- Guides a sliding, turning 16 mm chromed steel rod through the wall of a foosball table.
- The MDF wall is 38 mm thick with a 24 mm hole. A blind hole, 4 mm wide and 6 mm deep, lies 19 mm below the axis in the inner face.
- It goes in from inside. Outside, a separate ring must hold it without tools for the buyer. The ring has a 21.3 mm bore and a ledge facing outward, 3.5 mm beyond the wall; above the ledge it opens to 22.9 mm, and it ends 6 mm beyond the wall.
- A rubber bumper, 31 mm across, strikes the inner end with up to 300 N.
- Side load from a bent rod: about 260 N.
- Sliding a rod, in two of these, should take under 10 N.
- 48,000 a year.

Nylon (PA6) slides well on chrome and leaves the mould finished. The bore is 16.3 mm at the wall's inner face and opens slowly with the draft. The first 10 mm of the sleeve guide the rod; beyond them the bore widens to stay clear in light play. It does not stay clear under the full 260 N: the rod, a tube with a 3 mm wall, then slopes by about 0.03, which is 1.3 mm over the sleeve's 44 mm, and the bore's radius grows by only 0.65 mm. The rod then bears on the sleeve's outer mouth.

A flange 52 mm wide and 3 mm thick spreads the bumper's 300 N to about 0.2 MPa on the MDF. The seat is 23.8 mm, for 0.2 mm of play, and a cone leads it into the hole. A tapered peg in the blind hole stops the bearing turning with the rod.

A thread for the ring would need more complicated tooling. Instead, slits 18 mm long free two hooks at the outer end. Their barbs stand 0.6 mm proud of the ring's bore, spring through it and catch on the ledge. Two side slides in the mould form sleeve and hooks.

The part in OpenSCAD (millimetres):

```openscad
// Bearing. Its flange lies on the wall's inner face, z = 0; a cone leads its seat into the hole, and the ring holds the wall against the flange.

$fn = 96;

SIDE_T = 38;
ROD_D = 16;
FLANGE_D = 52;
FLANGE_T = 3;
RING_T = 6;
BEARING_HOLE = 24;
BEARING_BORE = ROD_D + 0.3;
BEARING_SEAT = 10;
BEARING_END = -SIDE_T - RING_T;
SEAT_D = BEARING_HOLE - 0.2;
NOSE_D = 21;
RING_BORE = 21.3;
HOOK_W = 7;
HOOK_L = 18;
HOOK_GAP = 3;
BARB = 0.6;
BARB_L = 2.5;
PEG_D = 4;  // keeps the bearing from turning
PEG_L = 5;
PEG_AT = 19;
FILLET = 1;  // both rims of the flange's face

seat = SEAT_D / 2;
nose = NOSE_D / 2;
barb = RING_BORE / 2 + BARB;
end = BEARING_END;
eps = 0.01;

// Points of a fillet's arc about centre c, from angle a to angle b.
function arc(c, a, b, steps = 24) =
    [for (i = [0 : steps]) let (t = a + (b - a) * i / steps)
        c + FILLET * [cos(t), sin(t)]];

// A solid of revolution about Z from [radius, z] corners.
module turned(points) {
    rotate_extrude() polygon(points);
}

// The land that guides the rod, and the wider way through the sleeve.
module bearing_bore() {
    r = BEARING_BORE / 2;
    lean = atan(0.1 / FLANGE_T);
    z = FLANGE_T - FILLET;
    x = r + 0.1 * z / FLANGE_T + FILLET / cos(lean);
    turned(concat(
        [[0, FLANGE_T + eps], [x, FLANGE_T + eps]],
        arc([x, z], 90, 180 - lean),
        [[r, 0], [r + 0.12, -BEARING_SEAT],
         [r + 0.4, end + HOOK_L + 2], [r + 0.65, end],
         [r + 0.65, end - eps], [0, end - eps]]
    ));
}

module body() {
    lean = atan(0.04 / FLANGE_T);
    z = FLANGE_T - FILLET;
    x = FLANGE_D / 2 - 0.04 * z / FLANGE_T - FILLET / cos(lean);
    turned(concat(
        [[0, FLANGE_T], [0, end], [nose, end], [nose, -BEARING_SEAT - 3],
         [seat, -BEARING_SEAT], [seat, 0], [FLANGE_D / 2, 0]],
        arc([x, z], lean, 90)
    ));
}

// barbs with their lead-in
module barbs() {
    intersection() {
        turned([[0, end], [nose, end], [barb, end + BARB_L - 0.5],
                [barb, end + BARB_L], [0, end + BARB_L]]);
        cube([FLANGE_D, HOOK_W + HOOK_GAP, -3 * end], center = true);
    }
}

// slits beside the hooks, widening outwards
module slits() {
    r = (HOOK_GAP - 0.5) / 2;
    depth = barb + 1;
    for (s = [-1, 1], side = [0, 1])
        translate([0, s * (HOOK_W + HOOK_GAP) / 2, end])
            mirror([side, 0, 0])
                hull()
                    for (z = [-1, 1])
                        translate([0, 0, z * (HOOK_L - r)])
                            rotate([0, 90, 0])
                                cylinder(h = depth, r1 = r, r2 = r + depth * tan(1.5));
}

module peg() {
    translate([0, -PEG_AT, 0])
        turned([[0, eps], [PEG_D / 2 - 0.05, eps], [PEG_D / 2 - 0.05, 0],
                [PEG_D / 2 - 0.4, -PEG_L], [0, -PEG_L]]);
}

union() {
    difference() {
        union() {
            body();
            barbs();
        }
        bearing_bore();
        slits();
    }
    peg();
}
```
